If a heat sink in our power module gets too hot, the module must shut down by itself and be able to start again after cooling. Find the part that senses this. The limit is 120 °C; normal running can reach 110 °C.

It switches only a small control signal. The heat sink may be live, so the contact has to be insulated from it.

Mounting: an M3 thread in the sink's face, 19.5 mm above the board. Power devices leave at least 7 mm free to each side of that thread. Two board holes lie 2.6 mm out from the face, 5.08 mm apart and centred under the thread; the board is 1.6 mm thick. A 5.6 mm screw head must fit.

Each module has two heat sinks with one sensor each, so 40,000 a year.

A bimetal thermostat needs no supply or amplifier, and it closes again after cooling. I buy one in the TO-220 outline that opens at 120 °C. Normal running at 110 °C leaves only 10 K, so the switching tolerance must be checked against that.

The metal tab is screwed straight to the heat sink and follows its temperature closely. It is insulated from the contact inside, so no pad slows the heat. Gold contacts suit a small signal, which can fail to pass through tarnished silver.

The body is 10.2 mm wide, which leaves at least 1.9 mm to the nearest device. It ends 15.5 mm above the board, clear of the screw head. The 1.3 mm tab continues up past the 3.5 mm hole. Two 0.8 mm leads run down through the board.

The part in OpenSCAD (millimetres):

```openscad
// Thermostat. TO-220 outline; its tab is insulated from its contact.

$fn = 96;

PCB = 1.6;
DEVICE_HOLE = 19.5;
THERMOSTAT_TAB = 1.3;
THERMOSTAT_LEADS = [for (y = [-2.54, 2.54]) [2.6, y, 0.8]];

foot = DEVICE_HOLE - 13;
width = 10.2;
eps = 0.01;

module leads(pins, top) {
    bottom = -(PCB + 1.2);
    for (p = pins)
        translate([p[0], p[1], bottom])
            cylinder(d = p[2], h = top - bottom + eps);
}

module thermostat() {
    difference() {
        translate([0, -width / 2, foot])
            union() {
                cube([4.5, width, 9]);
                cube([THERMOSTAT_TAB, width, DEVICE_HOLE + 2.8 - foot]);
            }
        translate([0, 0, DEVICE_HOLE])
            rotate([0, 90, 0])
                cylinder(r = 1.75, h = 3 * THERMOSTAT_TAB, center = true);
    }
    leads(THERMOSTAT_LEADS, foot);
}

thermostat();
```
